- Sheet for the iron core of an outer-rotor motor in a robot joint; the stack is 11.9 mm long.
- Datum: the motor's axis.
- The core is bonded on an aluminium tube of 46.95 mm diameter. One round flute of 4 mm runs along the tube, its centre 25.2 mm from the axis, to set the core's angle.
- Round the core turn 28 magnets whose inner faces lie on 61.6 mm.
- It carries 24 coils, each of 14 turns of 0.6 mm wire, wound in place. A 0.15 mm insulating coat goes on first.
- Each coil's iron carries about 54 µWb.
- The field alternates at up to 740 Hz.
- Reaction torque: 2.2 N m.
- 1,500 motors a year.

At 740 Hz solid iron would overheat from eddy currents, so the core is built of 0.35 mm electrical steel, 34 sheets to 11.9 mm. With 51,000 a year a progressive die pays, and it repeats the slots closely.

The outside is 61 mm, which leaves a 0.3 mm air gap. The 24 teeth are 3 mm wide: 54 µWb over 3 × 11.9 mm gives 1.5 T. That flux splits to both sides at the root, so 1.5 mm of back iron, half a tooth, is enough between the 47 mm bore and the slot floor at 50 mm.

Tooth tips widen to 6.2 mm to gather flux and hold the coils. They leave openings of about 1.5 mm at the narrowest, through which the 0.6 mm wire is wound. Slot corners have 0.2 mm radii. A small round tab in the bore fits the tube's flute and only sets the angle; the bond takes the torque at about 0.05 MPa.

CAD program (CadQuery, mm):

```python
"""Stator lamination."""

import math
import cadquery as cq

GLUE_GAP = 0.05
SLOTS = 24
STATOR_D, STATOR_BORE, SLOT_ROOT_D = 61, 47, 50
TOOTH_W, TOOTH_TIP_R, TOOTH_TIP_W, SLOT_CORNER = 3, 29.5, 6.2, 0.2
SHEET_T = 0.35
KEY_D, KEY_R = 4, 25.2  # a flute in the tube, a round tab in each lamination


def stator_outline():
    """Back iron and teeth."""
    tip_x = math.sqrt((STATOR_D / 2) ** 2 - (TOOTH_TIP_W / 2) ** 2)
    tooth = (
        cq.Workplane("XY")
        .moveTo(STATOR_BORE / 2, -TOOTH_W / 2)
        .lineTo(TOOTH_TIP_R, -TOOTH_W / 2)
        .lineTo(TOOTH_TIP_R, -TOOTH_TIP_W / 2)
        .lineTo(tip_x, -TOOTH_TIP_W / 2)
        .threePointArc((STATOR_D / 2, 0), (tip_x, TOOTH_TIP_W / 2))
        .lineTo(TOOTH_TIP_R, TOOTH_TIP_W / 2)
        .lineTo(TOOTH_TIP_R, TOOTH_W / 2)
        .lineTo(STATOR_BORE / 2, TOOTH_W / 2)
        .close()
        .extrude(SHEET_T)
        .val()
    )
    teeth = (
        cq.Workplane("XY")
        .polarArray(0, 0, 360, SLOTS)
        .eachpoint(lambda loc: tooth.moved(loc))
    )
    corner_r = math.hypot(TOOTH_TIP_R, TOOTH_W / 2) + 1e-3
    return (
        cq.Workplane("XY")
        .circle(SLOT_ROOT_D / 2)
        .extrude(SHEET_T)
        .union(teeth)
        .edges("|Z")
        .filter(lambda e: math.hypot(e.Center().x, e.Center().y) < corner_r)
        .fillet(SLOT_CORNER)
    )


def stator_bore():
    key = (
        cq.Workplane("XY")
        .center(KEY_R, 0)
        .circle(KEY_D / 2 - GLUE_GAP)
        .extrude(SHEET_T)
    )
    return cq.Workplane("XY").circle(STATOR_BORE / 2).extrude(SHEET_T).cut(key)


lamination = stator_outline().cut(stator_bore())

result = lamination
```
